This is the back of a serving robot's steel shell, seen by guests. x runs to the robot's left from the centre line, z up from the floor.

- Shell: 364 mm wide outside, from z = 105 to 357. Flat side walls meet this piece where you choose; the joints mustn't show.
- Under the shell a channel, 124 mm wide with its bottom at z = 66, needs its rear end closed.
- Hatch: 194 × 88 mm, corner radius 3, centred at z = 300.
- Camera window: 66 × 42 mm clear, z = 196.
- Charging bars: 80 × 11 mm with round ends, z = 134 and 112; they slide in and out.
- Stop button's cup: 62 mm bore, x = 79, z = 180.
- Power button, 19 mm thread: x = −111, z = 187. Charging socket, 12 mm thread: x = −77, z = 187.
- Two sensors, 18 mm thread: x = ±16, z = 85.

Pushes reach 40 N at the stop button. 300 a year.

Nearly all of this piece is openings in one flat face, so a laser-cut sheet suits it: every hole comes from the same cut and they stay true to each other. I use 1.2 mm steel, which folds, welds and coats well.

Both side edges fold forward by 16 mm with a 6 mm outside radius. That moves the weld from the corner to the flat side, where it can be ground flush and vanishes under white powder coat.

A tab, 126 mm wide, runs down to z = 66. It closes the channel and carries the two sensors. The lower charging slot reaches down to z = 104, so it needs that tab below it too.

The slots are 86 × 16 mm, which leaves the sliding bars 3 mm at the ends and 2.5 mm above and below. A 6 mm web remains between them. The hatch has a 0.6 mm gap all round. The threaded fittings get 0.2 to 0.3 mm of play. Powder coat, 0.06 to 0.1 mm thick, would take 0.12 to 0.2 mm of that, so their four holes must be plugged for coating.

The model, in FreeCAD:

```python
"""Rear wall."""

import FreeCAD as App
import Part
from FreeCAD import Vector

SIDES = (1, -1)
BASE_W = 364
SHELL_T = 1.2
SHELL_Z = 105
DECK_Z = 360
HALF_W = BASE_W / 2
REAR_R = 6
REAR_RETURN = 16
REAR_WINDOW, REAR_WINDOW_Z = (66, 42), 196
HATCH = (194, 88)
HATCH_Z = 300
HATCH_GAP = 0.6
TAB_W, TAB_Z = 126, 66
STOP_AT = (79, 180)
CUP_D = 65
CUP_WALL = 1.5
BUTTON_AT, BUTTON_HOLE = (-111, 187), 19.2
JACK_AT, JACK_HOLE = (-77, 187), 12.2
SONAR_X, SONAR_Z, SONAR_HOLE = 16, 85, 18.3
CONTACT_Z = (134, 112)
CONTACT_SLOT = (86, 16)
DECK_T = 1.5
STRIP_T = 1.5
LAND_Z = DECK_Z - DECK_T - STRIP_T  # top of the shell


def bent(half_w, y, r):
    """Block from the ends of the returns to y, with its two upright edges at y rounded."""
    block = Part.makeBox(2 * half_w, y + REAR_RETURN, LAND_Z - SHELL_Z, Vector(-half_w, -REAR_RETURN, SHELL_Z))
    bends = [e for e in block.Edges if abs(e.CenterOfMass.y - y) < 0.01 and abs(e.CenterOfMass.x) > 1]
    return block.makeFillet(r, bends)


def plate(w, h, z):
    """Rectangle in the rear sheet, centred on x = 0 at height z."""
    return Part.makeBox(w, SHELL_T, h, Vector(-w / 2, -SHELL_T, z - h / 2))


def slot(w, h, z):
    """Slot with round ends through the rear sheet, w long overall."""
    r = h / 2
    a = w / 2 - r
    outline = [
        Part.LineSegment(Vector(-a, 0, z - r), Vector(a, 0, z - r)),
        Part.Arc(Vector(a, 0, z - r), Vector(a + r, 0, z), Vector(a, 0, z + r)),
        Part.LineSegment(Vector(a, 0, z + r), Vector(-a, 0, z + r)),
        Part.Arc(Vector(-a, 0, z + r), Vector(-a - r, 0, z), Vector(-a, 0, z - r)),
    ]
    return Part.Face(Part.Wire([c.toShape() for c in outline])).extrude(Vector(0, -SHELL_T, 0))


def holes(d, places):
    """Round holes square to the rear sheet."""
    return [Part.makeCylinder(d / 2, SHELL_T, Vector(x, 0, z), Vector(0, -1, 0)) for x, z in places]


wall = bent(HALF_W, 0, REAR_R).cut(bent(HALF_W - SHELL_T, -SHELL_T, REAR_R - SHELL_T))
tab = plate(TAB_W, SHELL_Z - TAB_Z, (TAB_Z + SHELL_Z) / 2)  # tab that closes the channel under the shell
wall = wall.fuse(tab).removeSplitter()

hatch = plate(HATCH[0] + 2 * HATCH_GAP, HATCH[1] + 2 * HATCH_GAP, HATCH_Z)
hatch = hatch.makeFillet(3 + HATCH_GAP, [e for e in hatch.Edges if abs(e.Length - SHELL_T) < 0.01])
openings = [hatch, plate(*REAR_WINDOW, REAR_WINDOW_Z)]
openings += [slot(*CONTACT_SLOT, z) for z in CONTACT_Z]
openings += holes(CUP_D - 2 * CUP_WALL, [STOP_AT])
openings += holes(BUTTON_HOLE, [BUTTON_AT])
openings += holes(JACK_HOLE, [JACK_AT])
openings += holes(SONAR_HOLE, [(s * SONAR_X, SONAR_Z) for s in SIDES])

result = wall.cut(openings).removeSplitter()
Part.show(result)
```
